Each of our server cards carries three small square markers on its top face, for codes that are printed later in the line. The printed code takes 8 x 8 mm and has to be read by a hand scanner, dark on light.

The markers go on the bare, flat solder mask of the board after soldering, between low components, so keep each under 11 mm a side and well under 0.5 mm thick. The board there reaches about 80 °C in service, with a steady air stream across it. Corners must not lift over the card's life, because a loose marker could drift into a fan. They must not conduct. Order quantity: 600,000 a year.

Paper would brown and let go in years of warm moving air, so the label is white polyester film with its own adhesive. It insulates, stands 80 °C and gives a dark code good contrast.

A 9.5 mm square leaves a 0.75 mm border round the 8 mm code, which allows for some misplacement in printing, and stays inside the 11 mm limit. The film is 0.1 mm thick, so it lies flat and offers the air stream little edge to catch. For the same reason the corners have a 1 mm radius: a sharp corner is where peeling starts.

The plain outline is cut with a steel-rule die.

CAD program (OpenSCAD, mm):

```openscad
// Label.

$fn = 96;

LABEL_W = 9.5;
LABEL_T = 0.1;
LABEL_R = 1;
length = LABEL_W;
width = LABEL_W;

linear_extrude(height = LABEL_T)
    offset(r = LABEL_R)
        square([length - 2 * LABEL_R, width - 2 * LABEL_R], center = true);
```
